This piece closes the top of a welded pedestal and carries the bearing at the free end of a turning welding jig.

1. The pedestal is a box of 10 mm plate, 280 x 400 mm outside. Its centre is the datum.
2. The bearing stands on an insulating pad of 60 x 206 x 5 mm. Its two M16 screws are 159 mm apart, parallel to the 400 mm side. Their middle lies 109 mm from the datum toward the jig and 10 mm toward the pedestal's outer end.
3. The screws reach 18 mm below the pad.
4. Half of a 500 kg jig rests here, 2.45 kN, turning at up to 30 rpm.
5. The seat must end parallel to those of three other pedestals, although welding pulls them all.
6. One per machine, 25 a year.

Welding will tilt whatever closes the box, so the seat has to be cut afterwards. I laser cut S355 plate of 25 mm, weld it on and face it to 22 mm together with the other pedestals. The holes are drilled and tapped in the same clamping, so they sit true to the machine and not to the pedestal.

The plate is 300 x 420 mm, which leaves a 10 mm lip all round for the fillet weld. Its corners are rounded by 5 mm.

Both M16 threads go right through. The screws hold over 18 mm, more than their diameter, within the 22 mm. The screw line is 21 mm from the inside of the side wall, and the bearing's foot reaches over that wall, so the load goes down into it with little bending of the plate.

The part in FreeCAD (millimetres):

```python
"""Near tail top. The pedestal's centre lies at x = 0, y = 1240, and z = 0 is the plate's underside; +x points to the jig, +y to the pedestal's outer end."""

import FreeCAD as App
import Part
from FreeCAD import Vector

weld_stock = 3

station_y = 1250
tail_x = -148
arm_w = 280
arm_lip = 10
pedestal_in = 1040
pedestal_out = 1440
pad_t = 25 - weld_stock
pillow_x = -257
pillow_spots = [(0, -159 / 2), (0, 159 / 2)]
tail_pad_holes = [(tail_x - pillow_x + x, station_y + y) for x, y in pillow_spots]  # M16, tapped through


def plate(length, width, t, corner, at):
    """A plate with round corners, centred at a point."""
    box = Part.makeBox(length, width, t, Vector(at[0] - length / 2, at[1] - width / 2, 0))
    upright = [e for e in box.Edges if e.BoundBox.ZLength > t / 2]
    return box.makeFillet(corner, upright)


def make_pedestal_top(holes, d):
    top = plate(arm_w + 2 * arm_lip, pedestal_out - pedestal_in + 2 * arm_lip, pad_t, 5, (0, (pedestal_in + pedestal_out) / 2))
    return top.cut([Part.makeCylinder(d / 2, pad_t + 2, Vector(x, y, -1)) for x, y in holes])


result = make_pedestal_top(tail_pad_holes, 16)
Part.show(result)
```
